An industrial plug must hold its cable against an 80 N pull and against twisting. The sheath measures 9 to 16 mm, in rubber or PVC. This piece grips it when the gland nut is tightened, and lets go when the nut is loosened.

Datum: the piece's front face, rearward positive.

- It sits in a 29.6 mm bore that ends at 13 mm. Six splines in the bore, 2 mm wide and 4.5 long, reach in to radius 14.
- The nut has an inner cone at 44° to the axis, from radius 16 at 26.5 mm to radius 9.25 at 33.5 mm. It advances up to 5.5 mm.
- A soft seal foot lies against the front face, from radius 11.2 to 13.7, and must be backed evenly.

Yearly quantity: 200,000.

Gripping 9 mm and passing 16 mm needs long, flexible fingers, and PA6 without glass bends far enough. A two-plate mould makes the crown in one piece.

A ring 7.5 mm long carries 18 fingers, about 1.6 mm thick. Their claws stand 15.6 mm apart when free, so a 16 mm sheath only springs them slightly. On a 9 mm sheath, with 0.8 mm of bite, each claw moves in by 4.1 mm. Over 21 mm of finger that strains the root by 3 × 1.6 × 4.1 / (2 × 21²) = 2.2%, and the fingers spring back.

Each claw sits right under the heel that the cone presses, so the nut's force goes straight into the sheath. The slots widen from 1.1 to 2 mm toward the tips, which leaves the fingers room to close.

Six notches, 2.4 mm wide, fit the splines and keep the nut from twisting the cable. Inside the ring, 18 small ribs reach in to radius 11.2 and back the seal's foot.

CAD program (CadQuery, mm):

```python
"""Clamping crown. A ring with 18 fingers, whose claws spring over a cable of 18 and close to 6 across.

X points forward from the front face, so distances rearward are negative here.
"""

import math

import cadquery as cq

draft = 0.5
play = 0.1  # a side
gland_bore = 29.6
cable_d = 18.5
fingers, finger_t, finger_gap = 18, 1.5, (1.1, 2)
crown_bore, crown_ring, crown_l, claw_l, claw_r = 26, 7.5, 28.5, 1.8, 7.8
splines, spline_w, spline_l, spline_r = 6, 2, 4.5, 14
lip_root = 22.4
crown_d = gland_bore - 3 * play
notch_l = spline_l + 0.5
crown_inside = [(0, crown_bore / 2), (claw_l - crown_l, crown_bore / 2 - 0.25), (-crown_l - 0.6, claw_r)]


def outline(*corners):
    """A face through the corners (x, y) or (x, y, radius)."""
    points = [c[:2] for c in corners]
    sketch = cq.Sketch().polygon(points + points[:1])
    for x, y, radius in (c for c in corners if len(c) == 3):
        sketch.vertices(cq.NearestToPointSelector((x, y, 0))).fillet(radius).reset()
    return sketch


def around(body, count):
    """Copies of the body, spread evenly about the axis."""
    return body.newObject([body.rotate((0, 0, 0), (1, 0, 0), 360 / count * k).val() for k in range(count)])


def drafted_bar(x, r, width, length):
    """A bar along the axis from x, 2 high about the radius r, that narrows by the draft."""
    narrowing = 2 * abs(length) * math.tan(math.radians(draft))
    return (
        cq.Workplane("YZ", origin=(x, 0, r))
        .rect(width, 2)
        .workplane(offset=length)
        .rect(width - narrowing, 2 - narrowing)
        .loft(ruled=True)
    )


def finger_slots():
    """The tapered gaps between the crown's fingers."""
    end_x = -crown_l - 2
    gap = outline((-crown_ring, -finger_gap[0] / 2), (-crown_ring, finger_gap[0] / 2),
                  (end_x, finger_gap[1] / 2), (end_x, -finger_gap[1] / 2))
    slot = cq.Workplane("XY").placeSketch(gap).extrude(crown_d)
    return [slot.rotate((0, 0, 0), (1, 0, 0), 360 / fingers * k) for k in range(fingers)]


finger_r = crown_bore / 2 + finger_t

# Each claw has a lead-in for the cable, and lies right under the heel that the nut's cone presses
profile = outline(
    *crown_inside, (-crown_l - 2, cable_d / 2 + 0.3, 0.5), (-crown_l, finger_r - 0.2, 0.6),
    (-crown_ring, finger_r + 0.05), (-notch_l, crown_d / 2), (0, crown_d / 2 - 0.05))
part = cq.Workplane("XY").placeSketch(profile).revolve(360, (0, 0, 0), (1, 0, 0))
for slot in finger_slots():
    part = part.cut(slot)

# Ribs in line with the slots back the seal's foot
rib = drafted_bar(-crown_ring, lip_root / 2 + 1, finger_gap[0] - play, crown_ring)
part = part.union(around(rib, fingers))

# Notches for the bore's splines keep the nut from twisting the cable
notch = drafted_bar(0, spline_r + 1 - 1.5 * play, spline_w + 4 * play, -notch_l)
part = part.cut(around(notch, splines))

result = part
```
